- A coloured trim that wraps the front right corner of a cutting machine's base and ties its side stripes to the badge on its front.
- Datum: mid-table at floor level, with x forward, y to the right and z up.
- The base's panels have their faces at x = 1565 and y = 1030, joined by a corner of 85 mm radius.
- Two stripes on the side stand 15 mm proud and end at x = 1405. Together they reach from z = 192 to 565, but at that end the panel is bare between them, from z = 335 to 422.
- The badge, equally proud, ends in a slanted edge from y = 360, z = 192 to y = 685, z = 495.
- The front panel has two 5.5 mm holes for it, at y = 720, z = 250 and y = 895, z = 420. No fixing may show.
- Two ribs of 1.5 mm sheet are welded in behind the rolled corner, flush with its top and bottom edges. They close the gap there from y = 937 round to x = 1442.
- Inboard of y = 860 the front panel is open above z = 529 for a moving belt.
- No load but knocks from shoes and trolleys. 150 a year.

To line up with the stripes and the badge, the cover must stand 15 mm off the panels all the way round. Its corner therefore has a radius of 85 + 15 = 100 mm, which keeps the gap even.

I make it from 1.5 mm DC01, laser-cut, folded and rolled. The rolled part is 373 mm high, from z = 192 to 565, so it meets both stripes. It stops 0.5 mm short of x = 1405 to leave a clean seam.

On the front a flat wing runs inward from y = 935. It ends in a slant parallel to the badge's edge, 200 mm from it along y, so the two read as one pattern. The wing stops at z = 495, well below the belt's opening.

The wing's straight free edges are folded back 15 mm. They hide the gap there and stiffen the sheet against knocks. Its face has no holes, since the fixings are welded on behind.

Folds and ribs alone leave the gap open round the wing's rounded tip (60 mm), up the edge at y = 935 above the wing (70 mm), up the edge at the seam between the two stripes (87 mm), and above and below the last 36.5 mm before the seam, where the ribs don't reach. A shoe or a trolley could catch there. I therefore close these five places with strips of the same sheet, 13 mm wide, welded in 0.5 mm behind the edge. They end 0.5 mm off the panels, so the cover still sits on its fixings. Beside the ends of the folds, slits of up to 5 mm stay, too narrow for a shoe or a trolley's corner.

The part in build123d (millimetres):

```python
"""Right corner cover."""

import math
from itertools import pairwise
from build123d import *

X = Vector(1, 0, 0)
Z = Vector(0, 0, 1)
SKIN_T = 1.5
SKIN_R = 6
EDGE_BREAK = 0.3  # on cut edges that a hand meets
SKIRT_Y = 1030
FRONT_X = 1565
CORNER_R = 85
TRIM = 15
TRIM_Z = (192, 565)
WING_Z = 495
TRIM_X = 1405  # a seam parts the folded stripes from the rolled corners
WING_Y = 935
RIB_X = 1442  # where the ribs in the rolled corner end
STRIPE_GAP_Z = (335, 422)  # the bare panel between the side's two stripes
STRIP_PLAY = 0.5  # the closing strips stand so far behind the edges, and off the panels and ribs
WINGS = {1: [(WING_Y, TRIM_Z[0]), (WING_Y, WING_Z), (885, WING_Z), (560, TRIM_Z[0], 25)], -1: [(WING_Y, TRIM_Z[0]), (WING_Y, WING_Z), (545, WING_Z, 25), (870, TRIM_Z[0])]}
CUT = Mode.SUBTRACT


def level(z):
    return Plane.XY.offset(z)


def across(x):
    """Sketch plane in y and z."""
    return Plane.YZ.offset(x)


def outline(plane, corners):
    """A polygon; a corner's third number is its radius."""
    with BuildSketch(plane) as sketch:
        Polygon(*[tuple(c[:2]) for c in corners], align=None)
        for u, v, *r in corners:
            if any(r):
                fillet(sketch.vertices().sort_by_distance((u, v, 0))[0], r[0])
    return sketch.sketch


def prism(plane, corners, reach, mode=Mode.ADD):
    extrude(outline(plane, corners), reach.length, dir=reach.normalized(), mode=mode)


def beside(point, before, after, gap_before, gap_after):
    """Where two edges meet once each is moved to its left."""
    return point + (after * gap_before - before * gap_after) / before.cross(after).Z


def folded(plane, path, t, reach):
    """Sheet that lies to the left of the path; a corner's third number is its outside radius, otherwise 2 t."""
    points = [Vector(*p[:2]) for p in path]
    ways = [(b - a).normalized() for a, b in pairwise(points)]
    near, far = [(points[0], 0)], [(points[0] + Z.cross(ways[0]) * t, 0)]
    for corner, point, (u, v) in zip(path[1:], points[1:], pairwise(ways)):
        outside, left = (corner[2] if len(corner) > 2 else 2 * t), u.cross(v).Z > 0
        near.append((point, outside if left else outside - t))
        far.append((beside(point, u, v, t, t), outside - t if left else outside))
    ends = [(points[-1], 0), (points[-1] + Z.cross(ways[-1]) * t, 0)]
    prism(plane, [(p.X, p.Y, r) for p, r in near + ends + far[::-1]], reach)


def flange(start, reach, out, down, depth, t, r):
    """A square bend and its leg, on the edge of a sheet's outer face."""
    with BuildSketch(Plane(start, out, out.cross(down))) as section:
        with Locations((0, r)):
            Circle(r)
            Circle(r - t, mode=CUT)
        Rectangle(r, r, align=(Align.MIN, Align.MIN), mode=Mode.INTERSECT)
        with Locations((r - t, r)):
            Rectangle(t, depth - r, align=(Align.MIN, Align.MIN))
    extrude(section.sketch, reach.length, dir=reach.normalized())


def pan(plane, corners, down, depth, t, bare=(), r=SKIN_R):
    """A face, anticlockwise, with each straight edge folded back except the bare ones."""
    count, points = len(corners), [Vector(*c[:2]) for c in corners]
    ways = [(b - a).normalized() for a, b in pairwise(points + points[:1])]
    gaps = [0 if k in bare else r for k in range(count)]
    inner = [beside(points[k], ways[k - 1], ways[k], gaps[k - 1], gaps[k]) for k in range(count)]
    prism(plane, [(p.X, p.Y, *c[2:]) for p, c in zip(inner, corners)], down * t)
    clear = []
    for k, corner in enumerate(corners):
        half_turn = math.tan(math.radians(ways[k - 1].get_angle(ways[k])) / 2)
        hollow = ways[k - 1].cross(ways[k]).Z < 0
        clear.append((depth if hollow else sum(corner[2:])) * half_turn + (0.5 if gaps[k - 1] and gaps[k] and not hollow else 2 * t))
    for k in set(range(count)) - set(bare):
        ends = inner[k] + ways[k] * clear[k], inner[(k + 1) % count] - ways[k] * clear[(k + 1) % count]
        a, b = map(plane.from_local_coords, ends)
        flange(a, b - a, (b - a).normalized().cross(plane.z_dir), down, depth, t, r)


def break_edges(sheet, size, square_y=()):
    """Chamfers the cut edges on both sides of a folded sheet, but for round holes, the short edges in reliefs and the ends at square_y"""
    if not size:
        return
    neighbours, cut = {}, []
    for face in sheet.faces():
        for edge in face.edges():
            neighbours.setdefault(edge, []).append(face)
    sides = list(sheet.faces().sort_by(SortBy.AREA)[-2:])
    for face in sides:
        for edge in face.edges():
            other = next(f for f in neighbours[edge] if f != face)
            if other.normal_at(edge @ 0.5).dot(face.normal_at(edge @ 0.5)) < 0.99:
                cut.append(edge)
            elif other not in sides:
                sides.append(other)
    chamfer([edge for edge in cut if not edge.is_closed and edge.length > 10 and round(edge.center().Y, 1) not in square_y], size)


def rectangle(u, v, r=0):
    return [(u[0], v[0], r), (u[1], v[0], r), (u[1], v[1], r), (u[0], v[1], r)]


def closing_strips(wing):
    """Strips across the gap to the panels, welded in behind the edges that no fold or rib closes."""
    width = TRIM - SKIN_T - STRIP_PLAY
    front, side = [(face + STRIP_PLAY, face + STRIP_PLAY + width) for face in (FRONT_X, SKIRT_Y)]
    inner, seam = WING_Y + STRIP_PLAY, TRIM_X + 0.5 + STRIP_PLAY
    prism(level(WING_Z), rectangle(front, (inner, inner + SKIN_T)), Z * (TRIM_Z[1] - SKIN_T - STRIP_PLAY - WING_Z))  # above the wing, up to the rib
    prism(level(STRIPE_GAP_Z[0]), rectangle((seam, seam + SKIN_T), side), Z * (STRIPE_GAP_Z[1] - STRIPE_GAP_Z[0]))
    for z in (TRIM_Z[0] + STRIP_PLAY, TRIM_Z[1] - STRIP_PLAY - SKIN_T):  # from the seam to the ribs
        prism(level(z), rectangle((seam, RIB_X - STRIP_PLAY), side), Z * SKIN_T)
    top, tip, foot = [Vector(*c[:2]) for c in (wing[2], wing[3], wing[0])]
    r = wing[3][2]
    middle = beside(tip, (tip - top).normalized(), (foot - tip).normalized(), SKIN_R + r, SKIN_R + r)
    middle, tip = map(across(front[0]).from_local_coords, (middle, tip))
    with BuildSketch(Plane(middle, tip - middle, X)) as bend:  # half a ring, behind the wing's rounded tip
        Circle(r - STRIP_PLAY)
        Circle(r - STRIP_PLAY - SKIN_T, mode=CUT)
        Rectangle(r, 2 * r, align=(Align.MIN, Align.CENTER), mode=Mode.INTERSECT)
    extrude(bend.sketch, width, dir=X)


edge = EDGE_BREAK
wing = WINGS[1]
edge = edge

x, y = FRONT_X + TRIM, SKIRT_Y + TRIM
with BuildPart() as cover:
    folded(level(TRIM_Z[0]), [(x, WING_Y), (x, y, CORNER_R + TRIM), (TRIM_X + 0.5, y)], SKIN_T, Z * (TRIM_Z[1] - TRIM_Z[0]))
    pan(across(x), wing, -X, TRIM, SKIN_T, bare=(0,))
    break_edges(cover, edge)
    closing_strips(wing)

result = cover.part
```
